Inside a toy robot, a cross plate holds the battery tray upright between two plywood walls and keeps loose leads away from a turning axle. Datum: midway between the walls, at the height of their slots' centres.

- Wall inner faces at x = ±31.5, each with a slot 9.41 high, 3.2 wide and 3 deep.
- The tray, 58 x 32, lies on the rear face. Its two 2.3 x 4 screws sit 20 apart, 1.5 above the datum, and pass through 1 mm of tray floor. No tip may stand out in front.
- A gearbox begins 15.5 below the datum; the roof is 28.5 above it.
- Two tray leads pass from rear to front at the left wall. Four panel leads come down from the roof near the middle, in two pairs. All are 1.2 mm thick and may be tugged.
- A thumb pressing in the cells may push with 50 N.
- Fitted by a child, without glue. 20,000 needed yearly.

With 3 mm of tray screw left under the tray's floor, a 3 mm plate just hides the tips. Plywood takes tapping screws in 1.7 pilot holes, and a laser cuts the narrow slots and slits.

The plate is 63 x 30, so it fills the width between the walls and clears the gearbox by 0.5. A thumb in the middle gives 50 x 63 / 4 / 45 mm³ = 17.5 MPa. Three-ply birch bears about 60 MPa along the grain of its outer plies, but only about 10 across it, so that grain must run from wall to wall. At each end a tab, 9.5 long with two slits, springs into the wall's slot.

The panel leads lie in a cleat on the upper edge, 13 wide and 10 high. It has two slots, 1.5 wide and 6 deep, and each takes a pair of leads one above the other. Their bend round the plate takes a tug before the solder does.

The tray's leads use two notches in the left end, 2 deep and 1.5 wide. The wall shuts them, so the leads can't slip out.

The part in build123d (millimetres):

```python
"""Battery plate. The leads bend round it, which eases their solder joints and keeps them off the axle:
the panels' in the slots of its cleat, the holder's in two notches that the left wall shuts.
Drawn as seen from behind: x runs to the robot's right, y up, and z back from the plate's front face."""

from build123d import *

SIDES = (1, -1)  # towards the robot's right, then its left
PLY = 3
WALL_X = 33  # middle of each wall
INNER_X = WALL_X - PLY / 2
TAB = 9.5
TAB_LEAD_IN = 0.4
SLIT = 0.2
SLIT_DEPTH = 4.5
SHELF_Z = 46.5
SHELF_HEIGHT = 30
CLEAT_W, CLEAT_H, CLEAT_SLOT_X, CLEAT_SLOT_W, CLEAT_SLOT_DEPTH = 13, 10, 2.5, 1.5, 6
LEAD_NOTCH_PITCH, LEAD_NOTCH_DEPTH = 18, 2  # for the holder's leads
PILOT_D = 1.7
HOLDER_Z = 48
HOLDER_HOLE_PITCH = 20
FOOT = (Align.CENTER, Align.MIN)


def add_tabs(places, length=TAB, slit=SLIT_DEPTH):
    """Tabs on the open sketch, each standing out along the y of its place."""
    with BuildSketch(mode=Mode.PRIVATE) as tab:
        Rectangle(length, PLY, align=FOOT)
        fillet(tab.vertices().group_by(Axis.Y)[-1], TAB_LEAD_IN)
    with Locations(*places):
        add(tab.sketch)
        if slit:
            with Locations(*[(side * length / 4, PLY - slit) for side in SIDES]):
                Rectangle(SLIT, slit, align=FOOT, mode=Mode.SUBTRACT)


with BuildPart() as plate:
    with BuildSketch() as outline:
        Rectangle(2 * INNER_X, SHELF_HEIGHT)
        with Locations((0, SHELF_HEIGHT / 2)):
            Rectangle(CLEAT_W, CLEAT_H, align=FOOT)
        with Locations(*[(side * CLEAT_SLOT_X, SHELF_HEIGHT / 2 + CLEAT_H - CLEAT_SLOT_DEPTH) for side in SIDES]):
            Rectangle(CLEAT_SLOT_W, CLEAT_H, align=FOOT, mode=Mode.SUBTRACT)
        fillet(outline.vertices().group_by(Axis.Y)[-1], TAB_LEAD_IN)
        add_tabs([Location((side * INNER_X, 0), -90 * side) for side in SIDES])
        with Locations(*[(-INNER_X, side * LEAD_NOTCH_PITCH / 2) for side in SIDES]):
            Rectangle(2 * LEAD_NOTCH_DEPTH, CLEAT_SLOT_W, mode=Mode.SUBTRACT)
        with Locations(*[(side * HOLDER_HOLE_PITCH / 2, HOLDER_Z - SHELF_Z) for side in SIDES]):
            Circle(PILOT_D / 2, mode=Mode.SUBTRACT)
    extrude(amount=PLY)

result = plate.part
```
